When a robot's turret reaches the end of its turn, a dog under its rim must strike a toggle on the fixed pedestal. Radii are from the turning axis, heights from the turret's flat iron underside. The underside is free from radius 155 to 212 mm. The toggle is 19 mm thick, from radius 203.5 to 222.5, and its head comes up to 4.5 mm below the underside. The pedestal's barrel stands inside at radius 178 and a post outside at radius 226, both within reach of the dog. A stop at peak drive torque, 4,100 N·m, must not shift or break it, from either side. One per robot makes 300 a year.

The blow is 4,100 / 0.213 = 19 kN, sideways. A flat piece of 19 mm C45 plate takes it in its own plane, and a laser cuts the whole outline.

A tongue 20 mm wide reaches out to radius 223, so it covers the toggle's full thickness and misses the post by about 3 mm. It bends over 12 mm from its root: 19,200 × 12 / 1,270 = about 180 MPa, which C45 carries. The plate's depth gives 14.5 mm of overlap with the toggle's head.

The foot is a curved band from radius 181 to about 201, between the barrel and the toggle's path. Two M10 screws hold it up. Two Ø10 holes, 86 mm apart, take hardened dowels, which carry the blow so that the screws do not slip or shear. These holes are drilled and reamed together with the turret's, so both dowels bear at once, and the two pieces stay a pair.

CAD program (CadQuery, mm):

```python
"""Stop dog. The z axis is the turret's turning axis; z = 0 is the dog's lower face, and its top, at STOP_T, lies against the turret's underside."""

import math
import cadquery as cq


def polar(r, angle, centre=(0, 0)):
    return centre[0] + r * math.cos(math.radians(angle)), centre[1] + r * math.sin(math.radians(angle))


STOP_T = 19.05
DOG_CIRCLE, DOG_SCREW, DOG_DOWEL, DOG_TIP, DOG_HALF = 382, 6, 13, 223, 10  # its screws and dowels stand at these angles
SHEAR_PIN = 10


def polygon(points):
    """An outline through points; a third number rounds that corner."""
    shape = cq.Sketch().polygon([p[:2] for p in [*points, points[0]]])
    for x, y, r in points:
        shape = shape.reset().vertices(cq.selectors.NearestToPointSelector((x, y, 0))).fillet(r)
    return shape.reset()


DOG_SCREWS, DOG_DOWELS = ([polar(DOG_CIRCLE / 2, s * angle) for s in (1, -1)] for angle in (DOG_SCREW, DOG_DOWEL))
DOG_SIDE = [(DOG_TIP, DOG_HALF, 2), (201, DOG_HALF, 2), (199.5, 33, 180), (193, 57, 4), (174, 51, 4)]
DOG = [*DOG_SIDE, (186.5, 0, 180), *[(x, -y, r) for x, y, r in DOG_SIDE[::-1]]]

result = (
    cq.Workplane("XY")
    .placeSketch(polygon(DOG))
    .extrude(STOP_T)
    .faces(">Z")
    .workplane(origin=(0, 0, 0))
    .pushPoints(DOG_SCREWS)
    .hole(11)
    .faces(">Z")
    .workplane(origin=(0, 0, 0))
    .pushPoints(DOG_DOWELS)
    .hole(SHEAR_PIN)  # the dowel holes are reamed together with the turret's, and the two pieces stay a pair
)
```
